Most of a warehouse robot's front electronics share one support, lying on two steel caster housings whose tops are 99 mm above the floor. From the robot's centre (x negative forward), the housings have M5 threads at (-304, ±150), (-254, ±106) and (-254, ±194). It carries a computer giving off 25 W through its base (M4, 70 x 130 about (-236, 135)), a circuit board on six pressed-in M3 pillars (4.2 mm holes, 74 x 110 about (-240, -130), with a pair midway), a downward camera with a 28 mm lens ring at (-229, 0) and M4 at y = ±27, an M6 antenna at (-181, -160), and cover pillars, M4, at (-309, ±98) and (-178, ±198). A scanner cradle, M4 at (-287, ±56), hangs through it from the front as far as x = -262, y = ±46. A guard, M5 at x = -309 and -293, y = ±77, brings in 1 kN at 17 mm above. Posts of 18 mm pass at (-215, ±54); a battery strap reaches x = -193, y = ±30. 400 a year.

Everything here sits at one level, so the part is a flat plate. I cut it from 4 mm steel by laser and zinc plate it. It lies directly on the caster housings, which gives the computer's heat a metal path down.

Six countersunk M5 screws hold it. The countersinks are 2.9 mm deep and fit within 4 mm, so units can lie flat above them. The underside is out of reach once the plate is down, so M4 and M5 holes are tapped in the plate; 4 mm gives an M4 screw nearly six turns.

A bay 98 mm wide, open to the front and running back to x = -259, lets the cradle hang with 3 mm at each side. A notch behind x = -197 clears the battery strap by 4 mm. The posts pass through 22 mm holes and the lens ring through one of 30 mm.

The guard's push acts 19 mm above the plate's middle, and its 19 N m split between two sides. A strip taken as 60 mm wide sees 9.5 N m / 160 mm³ = 59 MPa.

The part in CadQuery (millimetres):

```python
"""Front shelf. x and y are measured from the robot's centre; z = 0 is the plate's underside, 99 above the floor."""

import cadquery as cq

CASTER_X = 260
CASTER_Y = 150
LID_SCREWS = [(-6, -44), (-6, 44), (44, 0)]  # this plate's screws, from each caster's swivel axis; x points to the robot's end
POST_D = 18
POST_AT = [(x, s * y) for x, y in ((-215, 54), (-105, 135), (187, 190)) for s in (-1, 1)]  # only the first two pass through this plate
SHELF_T, SHELF_R = 4, 5
FRONT_SHELF_X, FRONT_SHELF_HALF_W, FRONT_SHELF_NOTCH = (-319, -170), 206, (-197, 62)
FRONT_SCANNER_X = -302
REAR_SCANNER_X = 316
SCANNER_BAY = (43, 49)
JACK_X = (-2, 32)
JACK_Y = 56
GUARD_Y = (66, 88)
GUARD_SCREW_X = (-309, -293)
COMPUTER_AT, COMPUTER_HOLES = (-236, 135), (70, 130)
BOARD_AT = (-240, -130)
BOARD_HOLES = (74, 110)
CLINCH_D = 4.2
CAMERA_AT, CAMERA_HOLES, CAMERA_LENS = (-229, 0), 54, 30  # it stands on this plate, and its lens looks down from 98 above the floor
ANTENNA_AT = [(-181, -160), (309, 209)]
LINER_POSTS = [(x, s * y) for x, y in ((-309, 98), (-178, 198)) for s in (-1, 1)]  # clear of the computer's sockets
CLEAR = {3: 3.4, 4: 4.5, 5: 5.5, 6: 6.6, 8: 9}  # clearance holes
SINK = {4: 9, 5: 11.3, 6: 13.5, 8: 18}  # countersinks for ISO 10642
SIDES = (-1, 1)  # left, right


def grid(at, dx, dy):
    """The corners of a hole pattern; a pitch of 0 gives a pair."""
    return [(at[0] + i * dx / 2, at[1] + j * dy / 2) for i in (SIDES if dx else (0,)) for j in (SIDES if dy else (0,))]


SHELF_SCREWS = {s: [(s * (CASTER_X + x), c * CASTER_Y + y) for c in SIDES for x, y in LID_SCREWS] for s in SIDES}
CRADLE_HOLES = grid((sum(JACK_X) / 2, 0), 0, 2 * JACK_Y)
CRADLE_SCREWS = {s: [(axis - s * x, y) for x, y in CRADLE_HOLES] for s, axis in zip(SIDES, (FRONT_SCANNER_X, REAR_SCANNER_X))}
GUARD_SCREWS = [(x, s * sum(GUARD_Y) / 2) for x in GUARD_SCREW_X for s in SIDES]
FRONT_UNIT_SCREWS = grid(COMPUTER_AT, *COMPUTER_HOLES) + grid(CAMERA_AT, 0, CAMERA_HOLES)
BOARD_SCREWS = grid((0, 0), *BOARD_HOLES) + grid((0, 0), BOARD_HOLES[0], 0)
BOARD_POSTS = [(BOARD_AT[0] + x, BOARD_AT[1] + y) for x, y in BOARD_SCREWS]
FRONT_SHELF_TAPS = {4: FRONT_UNIT_SCREWS + CRADLE_SCREWS[-1] + LINER_POSTS, 5: GUARD_SCREWS}


def front_shelf_blank():
    x0, x1 = FRONT_SHELF_X
    length = x1 - x0

    def block(x, half_w):
        return cq.Workplane("XY", origin=(x, 0, 0)).box(length, 2 * half_w, SHELF_T, centered=(False, True, False))

    return (
        block(x0, FRONT_SHELF_HALF_W)
        .cut(block(*FRONT_SHELF_NOTCH))  # clears the battery strap
        .cut(block(FRONT_SCANNER_X + SCANNER_BAY[0] - length, SCANNER_BAY[1]))
        .edges("|Z")
        .fillet(SHELF_R)
    )


shelf = (
    front_shelf_blank()
    .faces(">Z")
    .workplane(origin=(0, 0, SHELF_T))
    .pushPoints(POST_AT[:2])
    .hole(POST_D + 4)
    .pushPoints([CAMERA_AT])
    .hole(CAMERA_LENS)
)
for d, points in FRONT_SHELF_TAPS.items():
    shelf = shelf.pushPoints(points).hole(d)

result = (
    shelf.pushPoints([ANTENNA_AT[0]])
    .hole(CLEAR[6])
    .pushPoints(BOARD_POSTS)
    .hole(CLINCH_D)
    .pushPoints(SHELF_SCREWS[-1])
    .cskHole(CLEAR[5], SINK[5], 90)
)
```
